Each elevator of a drone is turned by a servo whose shaft lies on the hinge line, and the elevator must pull straight off the servo's arm along that line. From the hinge line and the end face of the tail's stub, the arm lies 1.5 to 4 mm outboard, reaches from 3.5 mm ahead to 24.5 mm aft and tapers from 7.2 to 4.6 mm wide; the foam elevator begins 12 mm outboard, holds a Ø3 carbon tube 18 mm aft that stands 2 mm out of it, and ends 52 mm aft. Fixed parts stand 8 mm ahead of the hinge line, the travel is 28° up and 20° down at up to 0.3 N m, and 800 are needed a year.

The coupler fills the gap between stub and foam with a nylon moulding, 11.5 mm long, that takes the servo's arm in a recess. Foam alone would be crushed by the arm's edges.

The recess copies the arm's outline with 0.12 mm added all round. Its 1° draft closes that to about 0.06 mm at the arm's outer face, so the elevator has little play. A 1.2 mm chamfer at the mouth guides the arm in when the tailplane is pushed on.

The rounded nose stays within 7.5 mm of the hinge line and so turns freely ahead of it. Behind, the body tapers to the trailing edge, with a pocket that saves material. A Ø3.1 bore takes the end of the carbon tube; glue there and on the end face passes the torque on. Top and bottom are alike, so one mould serves both sides.

CAD program (CadQuery, mm):

```python
"""Elevator coupler. The elevator's root: the servo's arm lies in its recess. Z runs outboard along the hinge line, from 0.5 mm outside the end face of the tail's stub; X runs aft."""

import cadquery as cq

BOND = 0.1
DRAFT = 1
WALL = 1.5
STAB_Z = 80
STAB_TE = 1448
STAB_JOINT = 50
STAB_ROOT = 62
ELEVATOR_LINE = (1396, STAB_Z)
ELEVATOR_TUBE = (1414, STAB_Z, 60)
STIFFENER_D = 3
SERVO_ARM = 22
COUPLER_FLARE = 1.2


def polygon(corners, fore_radius, aft_radius):
    """A closed outline, its foremost and aftmost corners rounded."""
    return (
        cq.Sketch()
        .polygon(corners + corners[:1])
        .vertices("<X")
        .fillet(fore_radius)
        .reset()
        .vertices(">X")
        .fillet(aft_radius)
        .reset()
    )


def arm_outline(more=0):
    fore, aft = -3.5 - more, SERVO_ARM + 2.5 + more
    return polygon([(fore, -3.6 - more), (aft, -2.3 - more), (aft, 2.3 + more), (fore, 3.6 + more)], 2.6, 1.6)


depth = STAB_ROOT - STAB_JOINT - 0.5
chord = STAB_TE - ELEVATOR_LINE[0]

outline = polygon([(-7, -7.2), (28, -4.6), (chord, -1.7), (chord, 1.7), (28, 4.6), (-7, 7.2)], 5.5, 1)
arm = cq.Workplane("XY").placeSketch(arm_outline(0.12)).extrude(depth - WALL, taper=DRAFT)
pocket = (
    cq.Workplane("XY")
    .polyline([(27, -2.7), (41, -1.2), (41, 1.2), (27, 2.7)])
    .close()
    .extrude(depth - WALL, taper=DRAFT)
)
stiffener = (
    cq.Workplane("XY")
    .center(ELEVATOR_TUBE[0] - ELEVATOR_LINE[0], 0)
    .circle((STIFFENER_D + BOND) / 2)
    .extrude(depth)
)

coupler = (
    cq.Workplane("XY")
    .placeSketch(outline)
    .extrude(depth, taper=DRAFT)
    .cut(arm)
    # the rim of the arm's recess
    .faces("<Z")
    .edges(cq.selectors.BoxSelector((-4, -4, -1), (SERVO_ARM + 3, 4, 1)))
    .chamfer(COUPLER_FLARE)
    .cut(pocket)
    .cut(stiffener)
)

result = coupler
```
